- Lower housing of a plug-in battery for a toy quadcopter. Once closed, the cell must stay out of reach.
- Datum: centre of the battery's top face; z counts upward.
- Lid: ABS, 27.4 x 44 mm, corners 3.5 mm; its rim's underside is at z −1.4. Ridges under the rim melt in an ultrasonic weld and leave a bead 0.16 mm thick.
- Pouch cell 25 x 32 x 10 mm, from y −20.3 to 11.7, top at z −2.
- Charging board 25 x 9 x 0.8 mm, centred at y 16.4, underside at z −5.9. Plugs push it down at x ±6, y 14 to 15.
- The craft's bay is 27.8 x 44.4 mm.
- The lid has a spring latch at each end, centred on x 1. The latches' inner faces are at y ±23.3 at their tips, z −18.7. A hard pinch must not bend a tip more than 2 mm.
- The ground is at z −26.2.
- Make 100,000 a year.

Closing the cell in for good calls for a weld, and ABS welds well with ultrasound. The tray is moulded with 0.9 mm walls and floor. Its sides taper by 0.6° to leave the mould, and the cell still has about 0.2 mm a side at the floor.

Five ribs rise 6.1 mm from the floor to the charging board's underside. Four stand near its ends and one between the two sockets, so a plug pushed in does not bend the board onto the cell's tabs.

Under each end hangs a latch stop, reaching 5.8 mm below the floor to the level of the latch's tip. It is a wall with two gussets, about 7 mm wide, centred on x 1 like the latch. The wall lies 2 mm behind the tip, so a pinched latch comes to rest on it before it is bent too far. With the wall's thickness, the gussets are 4.7 mm long at the floor and shrink toward the tip.

The part in build123d (millimetres):

```python
"""Battery tray. Its z 0 lies 6.8 mm above the battery's top face, so heights here are 6.8 less than the brief's."""

from build123d import *

BOARD_T = 0.8
PACK_W, PACK_L, PACK_R = 27.4, 44, 3.5
PACK_TOP = -6.8
PACK_H = 12.9
PACK_WALL = 0.9
PACK_DRAFT = 0.6  # degrees
LID_RIM = 1.4
WELD_Z = PACK_TOP - LID_RIM
BEAD_H = 0.16
TRAY_RIM = WELD_Z - BEAD_H
LATCH_X = 1  # off centre, so that the module goes in one way round only
LATCH_GAP = 1
LATCH_T = 1.4
LATCH_TAPER = 0.2
LATCH_TIP = -25.5
LATCH_FACE = PACK_L / 2 + LATCH_GAP + LATCH_T
STOP_PITCH, STOP_L, STOP_GAP = 6, 5, 2  # a stop on the tray backs each latch; the gap is at its tip
CELL_Z = PACK_TOP - PACK_H + PACK_WALL
PROTECTION_HOLD, PROTECTION_PROP = (11.8, 18), (0, 15.7)  # the charging board is clamped between ribs and the lid's pegs, and propped between its two sockets
PROTECTION_POST = (12.3, 13.8)
PACK_SOCKET_H = 5
PROTECTION_Z = PACK_TOP - 0.1 - PACK_SOCKET_H - BOARD_T


def latch_stop():
    """A wall with two gussets under the tray's end, on which the pinched latch comes to rest."""
    floor, edge = PACK_TOP - PACK_H, LATCH_FACE - LATCH_T + 1.5 * LATCH_TAPER - STOP_GAP
    with BuildPart() as stop:
        for z, end, length, thick in ((floor + 0.5, PACK_L / 2 - 0.5, STOP_L, PACK_WALL + 0.3), (LATCH_TIP, edge, 1.5, PACK_WALL)):
            half = [(STOP_PITCH - thick) / 2, (STOP_PITCH + thick) / 2]
            side = [(half[0], end - thick), (half[0], end - length), (half[1], end - length), (half[1], end)]
            with BuildSketch(Plane.XY.offset(z)) as section:
                Polygon(*side, *[(-x, y) for x, y in side[::-1]], align=None)
                fillet(section.vertices(), 0.25)
        loft()
    return stop.part


floor = PACK_TOP - PACK_H
with BuildPart() as room:
    with BuildSketch(Plane.XY.offset(TRAY_RIM)):
        RectangleRounded(PACK_W - 2 * PACK_WALL, PACK_L - 2 * PACK_WALL, PACK_R - PACK_WALL)
    extrude(amount=CELL_Z - TRAY_RIM, taper=PACK_DRAFT)
    fillet(room.faces().sort_by(Axis.Z)[0].edges(), 0.4)
    with BuildSketch(Plane.XY.offset(CELL_Z)):  # ribs under the charging board
        with Locations((0, PROTECTION_POST[1]), (0, PROTECTION_HOLD[1])), GridLocations(PACK_W - 3, 0, 2, 1):
            Rectangle(2, PACK_WALL + 0.15)
        with Locations(PROTECTION_PROP):
            Rectangle(2.4, PACK_WALL + 0.15)
    extrude(amount=PROTECTION_Z - CELL_Z, taper=0.7, mode=Mode.SUBTRACT)
with BuildPart() as tray:
    with BuildSketch(Plane.XY.offset(TRAY_RIM)):
        RectangleRounded(PACK_W, PACK_L, PACK_R)
    extrude(amount=floor - TRAY_RIM, taper=PACK_DRAFT)
    fillet(tray.faces().sort_by(Axis.Z)[0].edges(), 1)
    with Locations(Location((LATCH_X, 0), 0), Location((LATCH_X, 0), 180)):
        add(latch_stop())
    add(room.part, mode=Mode.SUBTRACT)

result = tray.part
```
